Job: squeeze a rubber sleeve onto a cable and grip the jacket against an 80 N pull, when a screw cap is tightened over it by hand.

Datum is the end face of the housing's barrel, x = 0, positive toward the cable; mm. Four lugs stand on that face, 2.4 wide and 1.2 long, between radii 6.5 and 7.1. Use them, because the cap must not twist the cable. The rubber sleeve reaches from inside the barrel to x 11.9, 10.9 across at the barrel and 10.7 at its end, with a shoulder 12.1 across at x = 0 to be held in.

The cap's bore, when closed, is 14.8 at x 1, narrows to 13.0 at x 7.9, then closes at 25 degrees a side to 8.0 at x 13.2. Open, it stands 5 further back. Cables measure 5.5 to 7.5 and must pass freely while it is open.

Outdoors, -40 to +85 °C; 1,000,000 a year.

A ring with eight fingers does both jobs. The ring is 14.2 across and 2 long, notched for the four lugs with 0.1 of play each side. Its front face covers the sleeve's shoulder.

The fingers run to x 13, outside the rubber, and end in an inward tooth behind it. Open, the teeth stand 8.6 across and clear a 7.5 cable. The cap's cone bends them in by nearly 2 mm each, to about 5 across, so they bite even a 5.5 jacket by some 0.25.

At that point the finger tips have lost about 2π x 1.9 / 8 = 1.5 mm of room each, so the slots widen from 1.2 at the root to 1.7 at the tip. The fingers taper from 1.1 to 0.9 thick. Bending them strains the root by about 3%, once.

That asks for a tough plastic: PA6 V0, injection moulded. The slots open toward the cable end, so the mould's blades draw straight out.

The model, in FreeCAD:

```python
"""Collet. The barrel's end face, x = 0 in the brief, lies at x = 31 here."""

import FreeCAD as App
import Part
from FreeCAD import Vector
from math import radians, tan

DRAFT = 0.6
SLOPE = tan(radians(DRAFT))
PLAY = 0.1
BARREL_END = 31
SEAL_R = 5.4
SEAL_END = 42.9
BEAD_R = 6.5
COLLET_R, COLLET_RING_L, COLLET_END, LUGS, LUG_W, LUG_L = 7.1, 2, 44, 4, 2.4, 1.2
FINGERS = 8
FINGER_T = 0.9
FINGER_ROOT_T = 1.1
FINGER_GAP = 1.2
FINGER_TIP_GAP = 1.7
TOOTH_R = 4.3  # the teeth close to 5 across and bite the jacket

ORIGIN = Vector(0, 0, 0)
AXIS = Vector(1, 0, 0)


def outline(points):
    corners = [Vector(x, y, 0) for x, y in points]
    return Part.Face(Part.makePolygon(corners + corners[:1]))


def mirrored(half):
    return half + [(x, -y) for x, y in half[::-1]]


def around(shape, count):
    return [shape.rotated(ORIGIN, AXIS, 360 * k / count) for k in range(count)]


def lugs(play=0):
    """They stand on the barrel's end, clear of the seal's way in, and keep the cap from twisting collet and cable"""
    start = Vector(BARREL_END, 0, 0)
    width = LUG_W + 2 * play
    lug = Part.makeBox(LUG_L, LUG_W, width, Vector(BARREL_END, COLLET_R - LUG_W / 2, -width / 2))
    lug = lug.common(Part.makeCylinder(COLLET_R + play, LUG_L, start, AXIS))
    lug = lug.cut(Part.makeCylinder(BEAD_R - play, LUG_L, start, AXIS))
    return around(lug.Solids[0], LUGS)


def collet_core():
    """The seal's room, and the bore between the teeth."""
    tooth = SEAL_END + PLAY
    return outline([(BARREL_END, 0), (BARREL_END, SEAL_R + (tooth - BARREL_END) * SLOPE), (tooth, SEAL_R), (tooth, TOOTH_R),
                    (tooth + 0.3, TOOTH_R), (tooth + 0.3, 0)]).revolve(ORIGIN, AXIS, 360)


root = BARREL_END + COLLET_RING_L
collet = outline([(BARREL_END, 0), (BARREL_END, COLLET_R), (root, COLLET_R), (root, SEAL_R + FINGER_ROOT_T + PLAY), (COLLET_END - 0.3, SEAL_R + FINGER_T),
                  (COLLET_END, SEAL_R + FINGER_T - 0.2), (COLLET_END, TOOTH_R + 0.7), (COLLET_END - 0.7, TOOTH_R), (COLLET_END - 0.7, 0)]).revolve(ORIGIN, AXIS, 360)
collet = collet.cut(collet_core())
slot = outline(mirrored([(root, FINGER_GAP / 2), (COLLET_END, FINGER_TIP_GAP / 2)])).extrude(Vector(0, 0, COLLET_R))
for finger_slot in around(slot, FINGERS):
    collet = collet.cut(finger_slot)
for lug in lugs(PLAY):
    collet = collet.cut(lug)

result = collet.removeSplitter()
Part.show(result)
```
